After a motor is changed, a fitter has to bring each joint of a robot back to zero by eye before the encoder is set. One link carries a pointer or a drilled dot of 3 mm. The next link needs a fine line to face it, and that is this part.

It sits on small flat pads, painted, the smallest 16 mm along the line and 22 across it. At the wrist two of them lie in a row, with their centres 16 mm apart along the line. The smallest radius from a joint's axis is 80 mm, and half a degree must be plain to see there. The pads are too thin or too awkward to drill. Oil, coolant and wiping rags must not remove the line. Six joints, 1,200 pieces a year.

Half a degree at 80 mm is 0.7 mm, so the line has to be clearly thinner than that. It is 0.3 mm wide, 0.3 deep and 12 long. Being cut into the metal, it outlasts wiping, which a printed line would not.

The plate is 14 mm along the line and 16 across. It fits the smallest pad with 1 mm to spare at each end, and leaves 2 mm between the two at the wrist. At 1.5 mm thick it keeps 1.2 under the line and stays flat. There are no holes, as it is glued.

Stainless steel 304 doesn't rust in coolant. One laser engraves the line and cuts the outline with its 1 mm corners, in one clamping, so the line sits true to the edges. Tumbling takes off the burr, and the plate is then blackened. That blackens the line too, and a black line 0.3 mm wide on a black plate isn't plain to see. So before the plate is glued on, the line is filled with white two-part epoxy paint and the face wiped clean. Sunk 0.3 deep, the paint lies out of a rag's reach.

The model, in CadQuery:

```python
"""Zero mark."""

import cadquery as cq

MARK = (14, 16, 1.5)
CORNER = 1
TICK = (12, 0.3, 0.3)  # length, width and depth of its line, which is filled with white epoxy paint once the plate is blackened

result = (
    cq.Workplane("XY")
    .box(*MARK, centered=(True, True, False))
    .edges("|Z")
    .fillet(CORNER)
    .faces(">Z")
    .workplane(origin=(0, 0, MARK[2]))
    .slot2D(TICK[0], TICK[1])
    .cutBlind(-TICK[2])
)
```
